Inside a robot's forearm, a thin shaft links the motor coupling at the rear to a mitre gear at the front. Measure along it from the rear face of the coupling's hub.

The hub clamps on 8 mm, from 0 to 11. The gear has an 8 mm bore with a 2 mm keyway, from 1,048 to 1,062; the blind bore in the wrist casting leaves room up to 1,070. Around the shaft turns a tube, 14 mm in bore and 11 near the front. It can hold ball bearings of 8 mm bore at 13, 357, 697 and 1,043.5, slid on and bonded.

The shaft carries 0.6 N m at up to 4,200 rpm, and reverses often. Twist shows up at the tool, divided by 50, and should stay under 0.05° there. We need 300 a year.

At 4,200 rpm the danger is whirling, not strength. An 8 mm steel shaft held only at its ends, 1,030 mm apart, would whirl near 910 rpm. Using all four bearings leaves spans of about 345 mm and a limit near 8,100 rpm.

So it can stay one plain rod of C45, 1,065 mm long and ground to 7.96 over its whole length. The 0.04 mm lets the bearings slide along it to their places and leaves a film for the bond. A shoulder would stop them.

Shear is about 6 MPa. Twist is 600 × 1,040 / (80,000 × 394) = 0.020 rad, or 1.1°, which is 0.02° at the tool.

The only cut is a keyseat at the gear, 2 wide, 1.2 deep and 10 long. The coupling clamps the plain end. Both ends have a 0.5 mm lead-in.

The model, in FreeCAD:

```python
"""J6 shaft, along z, with its front end up. The rear face of the coupling's hub lies at z = -162."""

import FreeCAD as App
import Part
from FreeCAD import Vector

PLAY = 0.04
LEAD = 0.5  # lead-in chamfer of seats, spigots and shafts
KEY_WIDE, KEY_SUNK, KEY_LONG = 2, 1.2, 10
FOREARM = 1000
CROSS_X = -84  # cross shaft, from the wrist centre
CROSS_MITRE_SCREW_AT = 24
J6_ROD = (8, 0, -162, 903)  # outside, bore, from, to
J6_GROUND = J6_ROD[0] - PLAY


def stepped(d, top, bottom):
    """A shaft's outline from its high end down, with a lead-in at both ends."""
    r = d / 2
    return [(r - LEAD, top), (r, top - LEAD), (r, bottom + LEAD), (r - LEAD, bottom)]


def spin(points):
    """Revolves an outline of (radius, height) about the z axis."""
    corners = [Vector(r, 0, z) for r, z in points]
    face = Part.Face(Part.makePolygon(corners + corners[:1]))
    return face.revolve(Vector(0, 0, 0), Vector(0, 0, 1), 360)


def keyseat(d, middle):
    """The seat for a key, in a shaft of this size."""
    floor = d / 2 - KEY_SUNK
    half = (KEY_LONG - KEY_WIDE) / 2
    r = KEY_WIDE / 2
    start, end = middle - half, middle + half
    a, b = Vector(r, floor, start), Vector(-r, floor, start)
    c, e = Vector(-r, floor, end), Vector(r, floor, end)
    outline = Part.Wire([
        Part.Arc(a, Vector(0, floor, start - r), b).toShape(),
        Part.LineSegment(b, c).toShape(),
        Part.Arc(c, Vector(0, floor, end + r), e).toShape(),
        Part.LineSegment(e, a).toShape(),
    ])
    return Part.Face(outline).extrude(Vector(0, KEY_SUNK, 0))


outside = stepped(J6_GROUND, J6_ROD[3], J6_ROD[2])
piece = spin([*outside, (0, J6_ROD[2]), (0, J6_ROD[3])])
piece = piece.cut(keyseat(J6_ROD[0], FOREARM + CROSS_X - CROSS_MITRE_SCREW_AT))

result = piece
Part.show(result)
```
